Design the body of a control cabinet that looks out through the hood of a power unit. A separate 1.5 mm front sheet with a door closes it. The datum is the middle of its back wall.

- The hood's window is 564 x 472 mm. Behind it, the tank leaves about 450 mm of depth, in which the cables must also turn.
- A mounting plate, 480 x 310 mm, is centred 35 mm above the datum. It sits on four pressed-in standoffs at x = ±228, 178 above and 108 below. Its face is 16 mm in front of the back wall's outer face.
- Switchgear stands up to 120 mm off the plate. Door controls reach 42 mm behind the face.
- Two stands below offer M8 threads at x = ±200, 45 and 150 mm forward.
- The door turns on 6 mm upright pins, 234 mm left and 210.5 mm forward, put in from above and below.
- Three M40 and six M20 cable glands lead to the rear.
- Quantity: 40 yearly.

The depth follows from what faces each other inside. Plate and switchgear take 136 mm and the door controls 42 mm. A total of 220 mm leaves another 42 mm for wires, so the shell is 218.5 mm deep and the front sheet makes up the rest. Its 545 x 450 mm face passes the window with about 20 mm to spare each way.

It is a tray of 1.5 mm DC01: laser-cut in one blank, folded on four sides, and welded at the corners to keep out damp. Powder coating follows. All holes are cut in the flat, so no drilling jig is needed.

The nine glands sit in one row on the back wall, 175 mm below the middle. That is 55 mm under the mounting plate's edge, which leaves room for the M40 lock nuts. Holes of 6.5 mm in top and bottom let the hinge pins in from outside. Four 9 mm holes in the floor meet the stands.

CAD program (build123d, mm):

```python
"""Cabinet shell."""

import math
from build123d import *

CABINET = (545, 450, 220)
CABINET_T = 1.5
DOOR = (492, 398, 20)
HINGE_INSET = 12
HINGE_BLOCK = (20, 14)
STAND_X, STAND_BOLT_Y = 200, (45, 150)
PLATE_Y = 35
PLATE_SCREWS = [(x, y) for x in (-228, 228) for y in (-143, 143)]
GLANDS = {"Power gland": (40, (-190, -115, -40)), "Control gland": (20, tuple(15 + 40 * k for k in range(6)))}  # thread and places
GLAND_Y = -175
CLEAR = {3: 3.4, 4: 4.5, 5: 5.5, 6: 6.6, 8: 9, 10: 11, 12: 13.5, 16: 17.5}
DOWN = (Align.CENTER, Align.CENTER, Align.MAX)
SIDES = (-1, 1)


def sin(degrees):
    return math.sin(math.radians(degrees))


def cos(degrees):
    return math.cos(math.radians(degrees))


def polar(radius, angle, centre=(0, 0)):
    return centre[0] + radius * cos(angle), centre[1] + radius * sin(angle)


def heading(start, end):
    return math.degrees(math.atan2(end[1] - start[1], end[0] - start[0]))


def outline(*corners, plane=Plane.XY):
    """A closed outline through corners (x, y) or (x, y, radius)."""
    with BuildSketch() as sketch:
        with BuildLine():
            Polyline([corner[:2] for corner in corners], close=True)
        make_face()
        for x, y, radius in (corner for corner in corners if len(corner) == 3):
            fillet(sketch.vertices().sort_by_distance((x, y))[0], radius)
    face = sketch.face()
    return plane * (face if face.normal_at().Z > 0 else -face)


def inset(line, depth):
    """The open line moved to its right by depth."""
    ways = [heading(a, b) for a, b in zip(line, line[1:])]
    moved = []
    for point, before, after in zip(line, ways[:1] + ways, ways + ways[-1:]):
        bend = (before - after + 180) % 360 - 180
        moved.append(polar(depth / cos(bend / 2), before - bend / 2 - 90, point))
    return moved


def folded(line, thickness, radius, plane):
    """Section of a folded sheet; line is its outer face, running clockwise."""
    inner = inset(line, thickness)
    return outline(line[0], *[(*p, radius + thickness) for p in line[1:-1]], line[-1], inner[-1], *[(*p, radius) for p in inner[-2:0:-1]], inner[0], plane=plane)


def holes(plane, points, diameter, depth):
    """Round holes, sunk from the plane."""
    with Locations(plane), Locations(*points):
        Cylinder(diameter / 2, depth, align=DOWN, mode=Mode.SUBTRACT)


def top(z):
    return Plane.XY.offset(z)


def tray(width, height, depth, way):
    """A folded tray whose outer face is z = 0; its four sides go the given way along z."""
    t = CABINET_T  # the corners are welded shut, and drawn open
    with BuildPart() as part:
        for across, along, plane in ((width, height, Plane.XZ), (height, width, Plane.YZ)):
            line = [(across / 2, way * depth), (across / 2, 0), (-across / 2, 0), (-across / 2, way * depth)]
            extrude(folded(line[::way], t, t, plane), along / 2 - 2 * t, both=True)
    return part.part


STAND_BOLTS = [(side * STAND_X, y) for side in SIDES for y in STAND_BOLT_Y]  # y: from the cabinet's back
HINGE_X, HINGE_Z = HINGE_INSET - DOOR[0] / 2, -CABINET_T - 1 - HINGE_BLOCK[1] / 2

width, height, depth = CABINET
with BuildPart() as part:
    add(tray(width, height, depth - CABINET_T, 1))
    holes(top(CABINET_T), [(x, y + PLATE_Y) for x, y in PLATE_SCREWS], 8.7, CABINET_T)
    for thread, places in GLANDS.values():
        holes(top(CABINET_T), [(x, GLAND_Y) for x in places], thread + 0.5, CABINET_T)
    holes(Plane.XZ.offset(height / 2), STAND_BOLTS, CLEAR[8], CABINET_T)
    holes(Plane.XZ.offset(height / 2), [(HINGE_X, depth + HINGE_Z)], 6.5, height)

result = part.part
```
